- Closes the battery bay on top of a drone's nose and is opened at every battery change, by hand, often in gloves.
- Datum: y from the nose, z from the ground. The opening's lower front corners lie at y 71, z 206. From there its side edges run 244 mm aft, rising 9.5°; corner radii are 9.5.
- Around it the skin's top is at z 213 at y 68, 239 at y 130, 262 at y 210 and 279 at y 300; half width 76 to 95.
- At the front a tongue 16 wide and 20 long, bonded underneath over its rear 14 mm, hooks under the skin.
- At the rear, two bought spring latches of 26 × 8 mm are bonded underneath at x ±44, centred 230.6 mm behind the opening's front edge. Their 3 mm knobs stand up and travel 4 mm.
- Suction at 20 m/s is about 11 N. Dry weather, -20 to 45 °C. Yearly need: 100.

I let the hatch lap the skin instead of sitting flush. A flush lid would need a recessed step formed round the opening and a close trim; a lap hides the cut edge and tolerates both. It overlaps by 6 mm all round and rides 0.2 mm above the skin, which makes it 256 mm long.

The shape is the fuselage's own curve moved outward, so polycarbonate sheet, vacuum-formed and routed, suits it. Forming stretches the sheet by about a fifth across the arch, and more toward the ends, so it must start at 1.5 mm to keep the 1 mm wall drawn. The strong arch across the body gives it stiffness without ribs, and 11 N of suction is little for a tongue and two latches. Polycarbonate also takes being dropped on a cold morning.

Two slots of 14 × 4 mm let the latch knobs through. The knobs sweep 7 mm, so 3.5 mm stays free at each end. That is not all room for a latch bonded off its place: its case ends 0.4 mm ahead of the opening's rear edge, so it must not sit further aft than that. Forward, it loses hold: the bolt stands 3.5 mm out of the case and so reaches 3.1 mm under the skin. Bond it no more than 1 mm forward of its place, which leaves 2.1 mm.

The part in CadQuery (millimetres):

```python
"""Front hatch, in its own coordinates: their origin lies at y 66, z 199 from the nose and the ground, and their y axis rises 9.5 degrees toward the tail."""

import math
import cadquery as cq

GLUE = 0.1
HULL_ROWS = [(0, 6, 156, 150, 144, 2, 2), (2, 16, 163, 150, 138, 2, 2), (8, 31, 174, 151, 130, 2.3, 2.3), (18, 45, 184, 153, 124, 2.6, 2.5),
             (36, 60, 196, 156, 118, 2.8, 2.7), (68, 76, 213, 161, 112, 3, 2.8), (130, 90, 239, 170, 103, 3, 2.9), (210, 95, 262, 180, 98, 3, 2.9),
             (300, 93, 279, 190, 95, 3, 2.9), (345, 91, 284, 194, 95, 3, 2.9), (368, 90, 286, 197, 97, 3, 2.9), (390, 88, 287, 199, 108, 3, 2.9),
             (412, 87, 288, 201, 127, 3, 2.9), (436, 86, 289, 203, 135, 3, 2.9), (470, 84, 289, 205, 137, 3, 2.9), (530, 82, 288, 208, 137, 3, 2.9),
             (620, 78, 283, 212, 138, 3, 2.9), (720, 72, 277, 215, 141, 3, 2.9), (850, 61, 272, 220, 153, 2.9, 2.8), (980, 47, 269, 226, 173, 2.8, 2.7),
             (1100, 37, 268, 231, 191, 2.6, 2.5), (1210, 31, 268, 237, 204, 2.3, 2.3), (1300, 28, 268, 240, 212, 2.1, 2.1), (1335, 28, 268, 240, 212, 2.1, 2.1)]
HULL_WALL = 1.0
HULL_DRAFT = 1.5  # the fuselage's left and right halves lean away from the seam between them
HATCH_GAP, LAND, LATCH_GAP = 0.2, 6, 0.4  # a hatch laps the skin round its opening
LATCH_SIZE = (8, 26, 5)
LEVER_SLOT = (4, 14)
ROOT_X = 100
LENGTH = 256
LATCHES = (44, -44)


def curve(xs, ys):
    """A smooth function through the points that never overshoots them."""
    rates = [(q - p) / (b - a) for a, b, p, q in zip(xs, xs[1:], ys, ys[1:])]
    slopes = [rates[0], *(2 * p * q / (p + q) if p * q > 0 else 0 for p, q in zip(rates, rates[1:])), rates[-1]]

    def value(x):
        k = min(max(sum(a <= x for a in xs) - 1, 0), len(xs) - 2)
        h = xs[k + 1] - xs[k]
        t = (x - xs[k]) / h
        return (1 + 2 * t) * (1 - t) ** 2 * ys[k] + t * (1 - t) ** 2 * h * slopes[k] + t * t * (3 - 2 * t) * ys[k + 1] + t * t * (t - 1) * h * slopes[k + 1]

    return value


def ring(points):
    return cq.Wire.assembleEdges([cq.Edge.makeSpline(points, periodic=True, parameters=list(range(len(points) + 1)))])


def pod(rows, inset, step, count, draft=0.0):
    """A body along y through rows of full ovals, or the room that lies inset under its skin. draft is for halves pulled along x."""
    marks = [0]
    for a, b in zip(rows, rows[1:]):
        marks.append(marks[-1] + math.hypot(b[0] - a[0], b[1] - a[1]))
    columns = [curve(marks, column) for column in zip(*rows)]

    def spot(t, angle):
        y, half, top, mid, bottom, n_above, n_below = (f(t) for f in columns)
        c, s = math.sin(angle), -math.cos(angle)
        high, n = (top - mid, n_above) if s > 0 else (mid - bottom, n_below)
        r = (abs(c) ** n + abs(s) ** n) ** (-1 / n)
        return cq.Vector(r * c * half, y, mid + r * s * (high - math.tan(math.radians(draft)) * abs(half * r * c)))

    def inside(t, angle):
        normal = (spot(t + 0.2, angle) - spot(t - 0.2, angle)).cross(spot(t, angle + 0.01) - spot(t, angle - 0.01))
        return spot(t, angle) - normal.normalized() * inset

    stations = [a + (b - a) * k / parts for a, b in zip(marks, marks[1:]) for parts in [math.ceil((b - a) / step)] for k in range(parts)] + [marks[-1]]
    rings = [[inside(t, k * math.tau / count) for k in range(count)] for t in stations]
    rings[0] = [cq.Vector(p.x, rows[0][0] + inset, p.z) for p in rings[0]]
    rings[-1] = [cq.Vector(p.x, rows[-1][0] + 3 * abs(inset), p.z) for p in rings[-1]]
    return cq.Solid.makeLoft([ring(r) for r in rings])


def hull(inset=0.0):
    """The fuselage in the hatch's coordinates."""
    body = pod(HULL_ROWS, inset, 36, 40, HULL_DRAFT)
    return cq.Workplane(obj=body).translate((0, -66, -199)).rotate((0, 0, 0), (1, 0, 0), -9.5)


def hit(body, x, y):
    """Where a ray upward from inside a body meets its skin."""
    ray = cq.Edge.makeLine(cq.Vector(x, y, -20), cq.Vector(x, y, 180))
    return cq.Vector(x, y, max(v.Z for v in ray.intersect(body).Vertices()))


def slot_middle(body, x, y):
    """The middle of the slot for the lever of a latch that is bonded flat under the hatch."""
    corners = [hit(body, x + i * LATCH_SIZE[0] / 2, y + j * LATCH_SIZE[1] / 2) for i, j in ((1, 1), (-1, 1), (-1, -1), (1, -1))]
    normal = (corners[0] - corners[2]).cross(corners[1] - corners[3]).normalized()
    middle = sum(corners, cq.Vector()) * 0.25
    seat = min((c - middle).dot(normal) for c in corners) - GLUE
    point = middle + normal * (seat + HULL_WALL / 2)
    return point.x, point.y


inner = hull(-HATCH_GAP)
outer = hull(-HATCH_GAP - HULL_WALL)
slots = [slot_middle(inner.val(), x, LENGTH - LAND - LATCH_GAP - LATCH_SIZE[1] / 2) for x in LATCHES]

# z = 0 is the lower edge of the hatch's sides; y runs from the tongue to the latches
result = (
    cq.Workplane("XY")
    .box(2 * ROOT_X - 2, LENGTH, 80, centered=(True, False, False))
    .intersect(outer)
    .cut(inner)
    .cut(cq.Workplane("XY").pushPoints(slots).slot2D(LEVER_SLOT[1], LEVER_SLOT[0], 90).extrude(80))
)
```
